A sorting robot's tray is lifted by two arms whose curved necks rise through the deck. Please design the fixed piece of deck between the necks and the hatch's edge. The main deck panel beside it lifts out for service; this piece stays and must close the slots under the necks.

Datum: robot centre, floor level, y to the left.
- Hinge axis: along x at y -129, z 77. The necks' inner faces have a radius of 130 about it and swing 45 degrees. With the tray level, their tips end in an upright face at y -53, from z 182.5 up.
- Arms with the tray's fork on them: x 82 to 93.8 on the front one; the rear one lies within the mirror image.
- Hatch edge: y -108.
- Main deck panel, at the same height as this piece: its notch has edges at x ±95.8 and, between the arms, at y -59.8.
- Supports: two flanges, top at z 181.9, with M4 nuts at x ±65, y -88.
- Underside of the level tray's carrier: z 188.8.

Keep 3 mm from the moving necks, measured from the hinge, and leave no gap over 8 mm. It carries no load but a hand. Indoors, dusty; 400 a year.

The piece has to fill the floor up to two moving necks and carry almost nothing, so a flat plate will do. I cut it by laser from 1.9 mm aluminium 5052 and powder coat it.

The necks swing at a constant radius, so one straight edge keeps the same gap at every tilt once the tray is a few degrees up. At the plate's top, z 183.8, a radius of 130 - 3 = 127 about the hinge falls at y -60.3. That edge leaves 5.4 mm measured level. While the tray lies level, the necks' upright tips at y -53 leave 7.3, still under 8. The other edge stands 2 mm inside the hatch, at y -106, which makes the plate 45.7 deep.

In length it reaches x ±95.3, 1.5 past the fork on the arms and 0.5 short of the main panel, so the slots are closed across their full width. Corners have a radius of 2. Two 4.5 holes at x ±65 take M4 screws; a button head on 1.9 mm of plate ends about 4 above the flange, under the carrier's 6.9.

The model, in build123d:

```python
"""Deck strip. Closes the deck's slots under the necks. x and y are from the robot's centre; z = 0 is the strip's underside, 181.9 above the floor."""

import math
from build123d import *

HATCH_Y = (-108, 128)
TRAY_T = 3.2
TRAY_Z = 201
PAD_T = 6.35
G14 = 1.9
G12 = 2.66
PLATE_8 = 7.94
CLEAR = {3: 3.4, 4: 4.5, 5: 5.5, 8: 8.5}
UPRIGHT_X = 76
REST_H = 5
CARRIER_TOP = TRAY_Z - TRAY_T - PAD_T
DECK_TOP = CARRIER_TOP - G12 - REST_H
DECK_Z, DECK_GAP, DECK_SEAM = DECK_TOP - G14, 2, 0.5  # the deck lifts out through the shell's hatch at any tilt; the strip under the lift arms' necks stays
STRIP_SCREW, *DECK_SCREWS = FLANGE_NUTS = [(UPRIGHT_X - 11, y) for y in (-88, -48, 108)]
HINGE_Y = -129
HINGE_Z = 77
NECK_R = (130, 160)
NECK_GAP = 3
FORK_PLAY = 1.2
CARRIER_BUSH = (5.2, 8, 5)
LIFT_X = UPRIGHT_X + 6


def both_ends(points):
    return [(s * x, y) for s in (1, -1) for x, y in points]


def holes(plane, points, d, depth):
    """Holes in the piece being built, square to a plane and as deep to each side of it."""
    with Locations(*[plane.location * Pos(*p) for p in points]):
        Hole(d / 2, depth)


def slot_ends(inner, outer):
    """Where the deck clears what moves between two radii about the hinge."""
    return [HINGE_Y + math.sqrt(r**2 - (z - HINGE_Z) ** 2) for r, z in ((inner - NECK_GAP, DECK_TOP), (outer + NECK_GAP, DECK_Z))]


SLOT_X = [LIFT_X - DECK_GAP, *(LIFT_X + PLATE_8 + width + DECK_GAP for width in (FORK_PLAY + G12, CARRIER_BUSH[2] + 2.75))]  # beside the neck, the cheek and the screws' heads

edge = HATCH_Y[0] + DECK_GAP
with BuildPart() as strip:
    with BuildSketch():
        with Locations((0, edge)):
            RectangleRounded(2 * (SLOT_X[1] - DECK_SEAM), slot_ends(*NECK_R)[0] - edge, 2, align=(Align.CENTER, Align.MIN))
    extrude(amount=G14)
    holes(Plane.XY, both_ends([STRIP_SCREW]), CLEAR[4], 3)

result = strip.part
```
